This rail is welded across the outer wall of a fork carrier in a robot's gripper, to stiffen it. The wall is folded down from a top plate; it is 5 mm thick, 298 mm wide and 100 mm deep. An air cylinder pushes it outward with up to 1.9 kN, at 6 bar, 63 mm below the top and 112 mm off the middle, through two lugs welded into the corner between wall and top plate. When the gripper, about 65 kg, is changed, it hangs in slings looped round the free ends of two such rails, and each end needs at least 80 mm beyond the wall. The gripper's weight counts against the payload, and fitters handle the ends. 600 a year.

The lugs pass much of the cylinder's thrust straight into the top plate, but they stand near one end of a thin wall. A stiff rail shares what the wall takes over all 298 mm.

A closed square tube does this with little weight and lies flat against the wall for welding. At 40 × 40 × 2 in S235, even the whole thrust would bend it by only some 61 N m between the wall's ends, which makes under 20 MPa.

It is 480 long, so 91 stands free at each end for a sling. A quarter of the gripper's weight, 160 N, hardly loads it there.

The tube is sawn square and needs no holes. It is too long for the deburring drum, so its end edges are broken 0.4 by grinder, for the sake of slings and hands.

The part in OpenSCAD (millimetres):

```openscad
// Hanger tube.

$fn = 96;

edge = 0.4;  // on the cut edges of plates and sections that are too large for the tumbler
width = 40;
height = 40;
wall = 2;
radius = 4;
length = 480;
eps = 0.01;

// The hull of a round piece standing at each corner's centre.
module rounded() {
    hull()
        for (x = [-1, 1], y = [-1, 1])
            translate([x * (width / 2 - radius), y * (height / 2 - radius), 0])
                children();
}

module outside() {
    rounded() {
        cylinder(r = radius, h = length - 2 * edge, center = true);
        cylinder(r = radius - edge, h = length, center = true);
    }
}

module inside() {
    rounded()
        cylinder(r = radius - wall, h = length + 2 * eps, center = true);
    // broken edges at both ends
    for (end = [0, 1])
        mirror([0, 0, end])
            translate([0, 0, length / 2 - edge])
                rounded()
                    cylinder(r1 = radius - wall, r2 = radius - wall + edge + eps, h = edge + eps);
}

rotate([90, 0, 90])
    difference() {
        outside();
        inside();
    }
```
